Design the top plate of a solvent instrument's cabinet, which carries a moulded bottle tray loaded with 160 N. In mm from the cabinet's middle (x), the rear panel's outer face (y) and the bench (z), the tray rests at z = 548 and is held by 2.9 mm tapping screws from below at x = ±60, y = 86 and 186; a wall at x = 90 gives support underneath. Side panels at x = ±177.8 take M4 screws at z = 537, at y = 18 and 245 on the -x side and 245 on the other, and the rear panel, whose inner face is at y = 1.2, takes them at z = 522, x = -154 and 61. The tray is lowered on with its drain spout, 20 wide at x = -130, from y = 6 to 46 and down to z = 518, and an elbow that sticks out to the rear; the space is free down to z = 505 and forward to y = 270, except for the rear panel's own flange, which lies against the +x side panel up to z = 526 and forward to y = 25, for cables tied to the wall's -x face at z = 510, and for a screw head 2.4 mm high on the -x side panel's inner face at y = 239, z = 513. 600 are needed a year.

This plate passes the tray's 160 N to the cabinet and ties both sides and the rear together. It is 1.2 mm DC01 steel, laser-cut, bent on three edges and powder coated, which needs no tool of its own.

Each flange is as deep as its screws ask. The side screws lie 11 mm below the top, so 20 mm is enough there, and it ends 2 mm above the rear panel's flange. The rear ones lie 26 mm below it and need 36 mm. Nuts pressed into the flanges let the panels be screwed on from outside.

Spout and elbow come down together with the tray, so a closed hole wouldn't let the elbow pass. A notch 24 mm wide runs in from the rear edge to y = 48 and cuts right through the rear flange. It leaves a 26 mm stub of flange, which still holds the screw at x = -154.

The tray's four holes are 4 mm for 2.9 mm screws, so they accept 0.5 mm of error in the moulding.

The part in FreeCAD (millimetres):

```python
"""Top deck."""

import FreeCAD as App
import Part
from FreeCAD import Vector
from math import cos, radians

X, Y, Z = Vector(1, 0, 0), Vector(0, 1, 0), Vector(0, 0, 1)
CLINCH_HOLE = 5.4
HALF = 179
TOP = 548
T = 1.2
BEND_R = 1.5
SETTING_HOLE = 4
SET, INNER = T + BEND_R, HALF - T
REAR_SCREWS = [(-154, 522), (61, 522)]
TOP_DRAIN = Vector(-130, 0, 528)
TRAY_D = 272
TRAY_DRAIN_Y = 36
TRAY_BOSSES = [(x, y) for x in (-60, 60) for y in (86, 186)]
SPOUT_W = 20
SIDE_SCREWS = [(-INNER, 18, 537), (-INNER, 245, 537), (INNER, 245, 537)]


def pierce(point, axis, d, depth=T):
    """A hole through the sheet under a screw head or clinch nut."""
    return Part.makeCylinder(d / 2, 2 * depth + 0.2, point - axis * (depth + 0.1), axis)


def window(x, y, z, w, h, r, depth=T):
    box = Part.makeBox(w, h, 2 * depth + 0.2, Vector(x - w / 2, y - h / 2, z - depth - 0.1))
    corners = [e for e in box.Edges if e.BoundBox.ZLength > depth]
    return box.makeFillet(r, corners)


def flange(start, end, inward, up, height):
    """A right-angle flange whose outer corner runs from start to end."""
    def p(a, b):
        return start + inward * a + up * b

    outer = SET - SET * cos(radians(45))
    inner = SET - BEND_R * cos(radians(45))
    section = Part.Wire([
        Part.makeLine(p(0, height), p(0, SET)),
        Part.Arc(p(0, SET), p(outer, outer), p(SET, 0)).toShape(),
        Part.makeLine(p(SET, 0), p(SET + 1, 0)),
        Part.makeLine(p(SET + 1, 0), p(SET + 1, T)),
        Part.makeLine(p(SET + 1, T), p(SET, T)),
        Part.Arc(p(SET, T), p(inner, inner), p(T, SET)).toShape(),
        Part.makeLine(p(T, SET), p(T, height)),
        Part.makeLine(p(T, height), p(0, height)),
    ])
    return Part.Face(section).extrude(end - start)


deck = Part.makeBox(2 * (INNER - SET), TRAY_D - 10 - T - SET, T, Vector(SET - INNER, T + SET, TOP - T))
flanges = [flange(Vector(s * INNER, 6, TOP), Vector(s * INNER, TRAY_D - 12, TOP), X * -s, Z * -1, 20) for s in (-1, 1)]
flanges.append(flange(Vector(-168, T, TOP), Vector(72, T, TOP), Y, Z * -1, 36))
deck = deck.multiFuse(flanges).removeSplitter()

cuts = [window(TOP_DRAIN.x, 0, TOP, SPOUT_W + 4, 2 * TRAY_DRAIN_Y + SPOUT_W + 4, 3, 40)]
cuts += [pierce(Vector(x, y, TOP), Z, SETTING_HOLE) for x, y in TRAY_BOSSES]
cuts += [pierce(Vector(x, T, z), Y, CLINCH_HOLE) for x, z in REAR_SCREWS]
cuts += [pierce(Vector(*p), X, CLINCH_HOLE) for p in SIDE_SCREWS]

result = deck.cut(cuts).removeSplitter()
Part.show(result)
```
